- Each track wheel of a mower turns on two 6204 bearings (20 x 47 x 14) on a fixed axle of 19.98 mm. These rings keep the bearings apart and away from the beam that holds the axle.
- Three rings a wheel, six wheels a machine: 7,200 a year.
- Datum: the middle of the wheel. The bearings' outer faces lie 21.5 mm to each side of it, and the beam's flanges are clamped 36.5 mm to each side.
- The bearings' inner rings are 28.6 mm across at the face. The outer rings, which turn, begin at 29.2.
- Circlips turn with the wheel just outside the bearings; their eyes reach in to a diameter of 34 mm.
- Bolts in the axle's ends clamp flanges, rings and inner bearing rings together with about 25 kN. At four of the wheels they pass through slots in the flanges, 14 mm wide.
- The wheel is pushed up into the beam with the outer rings in place, past the flanges' edges.
- Mud and water.

The spaces work out alike: 43 - 2 x 14 = 15 mm between the bearings, and 36.5 - 21.5 = 15 mm at each end. One ring 15 mm long therefore serves all three places.

At 7,200 a year it should come off a lathe quickly, so I turn it from hollow bar in free-cutting steel and zinc-plate it. The second face is finished to length, because the lengths add up in the clamped stack.

The outside is 28 mm. It stays off the turning outer ring and clears the circlip's eyes by 3 mm. The bore of 20.2 slides over the axle.

The outer edges have a 1.2 mm chamfer, which leads the wheel in between the flanges. That leaves a contact face from 21.2 to 25.6 mm across, or 162 mm². Across the slot 96 mm² remain, and 25 kN presses there with 260 MPa, below the yield of drawn bar.

The model, in FreeCAD:

```python
"""Spacer, about its own middle, with z along the axle.

The middle ring's origin is the middle of the wheel; the end rings' lie 29 mm to each side of it.
"""

import FreeCAD as App
import Part
from FreeCAD import Vector

SMALL_CHAMFER = 0.5
SPACER_D, SPACER_BORE, SPACER_L, SPACER_LEAD = 28, 20.2, 15, 1.2


def both_ways(half):
    """The corners of an outline that is symmetric about its x axis."""
    return half + [(x, -y) for x, y in reversed(half)]


def turned(profile):
    """A solid of revolution about z, from corners (r, z)."""
    points = [Vector(x, 0, z) for x, z in profile]
    face = Part.Face(Part.makePolygon(points + points[:1]))
    return face.revolve(Vector(0, 0, 0), Vector(0, 0, 1), 360)


r, bore, end = SPACER_D / 2, SPACER_BORE / 2, SPACER_L / 2

result = turned(both_ways([(bore, end - SMALL_CHAMFER), (bore + SMALL_CHAMFER, end), (r - SPACER_LEAD, end), (r, end - SPACER_LEAD)]))
Part.show(result)
```
